A drive screw pushes a stage's carriage with up to 100 N, and this plate on the carriage's end receives it. Give heights from the stage's underside, widths from its middle, depths from the plate's inner face.

The carriage has M2.5 threads at ±27.6 mm, heights 9.3 and 15.1, and a lip above at height 18 that reaches out 5.1 mm. The screw meets a hard button at height 12.7 on the middle: head 6 x 1.2 mm, shank 4.04 mm, 4.6 mm long overall. The button must end up level with the outer face.

At the forward stop, two things come 3.7 mm past the inner face: rail ends, from 13.6 to 16.7 mm either side and up to height 13; and spring loops on posts, 5.3 mm wide at ±7.85, up to 13.05. The ball cages, out to 18.5 mm and up to height 13.1, normally end 2.5 mm short of that face. One that has crept could come 7.9 mm past it; the plate must stop it by 3.9 mm, while its end ball is still in the full groove of the carriage's outer rail. The rails' steps, 10.8 to 13.1 mm out, must meet solid metal there; from 13.1 to 13.6 mm a 0.5 mm corner radius needs room. The base lies at height 5.8. We build 900 a year.

The plate is milled from 6061-T6 and anodised black. It fills the room under the lip: 60.8 mm wide, 5.1 thick, from height 6.4 to 17.95.

Four pockets in the inner face, 3.8 mm deep and 6.4 wide, let rails and spring loops in with 0.1 mm to spare at the stop. Between each pair of pockets a rib of about 2 mm remains and meets the rail's step. The pocket floors, 1.3 mm thick, also stop a cage that has crept, 3.8 mm in.

Above the pockets a full-thickness bar 3.75 mm high remains. If it alone carried 100 N between the outer screws, the bending there would be about 1,150 N mm and the stress 70 MPa, which 6061-T6 bears easily.

The button is pressed into a 4 mm hole, with its head in a 6.2 mm counterbore 1.2 deep, so thrust goes into a shoulder. The M2.5 heads are sunk 2.7 mm.

CAD program (CadQuery, mm):

```python
"""Thrust plate."""

import cadquery as cq

CLEAR = {2: 2.2, 2.5: 2.9, 3: 3.4, 6: 6.6}
CBORE = {2: 4.0, 2.5: 4.8, 6: 10.5}
CAR_W = 60.8
LIP = 18.0
END_T, END_LOW = 5.1, 6.4
END_H = LIP - 0.05 - END_LOW
END_SCREWS = [(y, z) for y in (-27.6, 27.6) for z in (9.3, 15.1)]
END_SINK = 2.7
BUTTON_ROOM = 6.2
BUTTON_H = 1.2
BUTTON_SHANK = 4.0
HORN_Y, HORN_R = 13.6, 0.5  # outboard of this the inner rails run on into the end plates
RECESS_W, RECESS_DEEP, RECESS_TOP, RECESS_R = 6.4, 3.8, 14.2, 2.1  # in the end plates; their floors keep every ball on the outer rail
RECESS_Y = HORN_Y - HORN_R + RECESS_W / 2
SPRING_Y = 7.85
AXIS_Z = 12.7


def end_plate_blank(*recesses):
    """An end plate with its outer face on z = 0; x runs across the stage and y is the height in it."""
    pockets = (
        cq.Workplane("XY")
        .workplane(offset=-END_T)
        .pushPoints([(side * y, END_LOW) for y in recesses for side in (-1, 1)])
        .rect(RECESS_W, 2 * (RECESS_TOP - END_LOW))
        .extrude(RECESS_DEEP)
        .edges("|Z")
        .fillet(RECESS_R)
    )
    return (
        cq.Workplane("XY")
        .moveTo(0, END_LOW + END_H / 2)
        .rect(CAR_W, END_H)
        .extrude(-END_T)
        .faces(">Z")
        .workplane(origin=(0, 0, 0))
        .pushPoints(END_SCREWS)
        .cboreHole(CLEAR[2.5], CBORE[2.5], END_SINK)
        .cut(pockets)
    )


blank = end_plate_blank(RECESS_Y, SPRING_Y)  # it passes over the spring posts too
plate = (
    blank.faces(">Z")
    .workplane(origin=(0, AXIS_Z, 0))
    .cboreHole(BUTTON_SHANK, BUTTON_ROOM, BUTTON_H)
)

result = plate
```
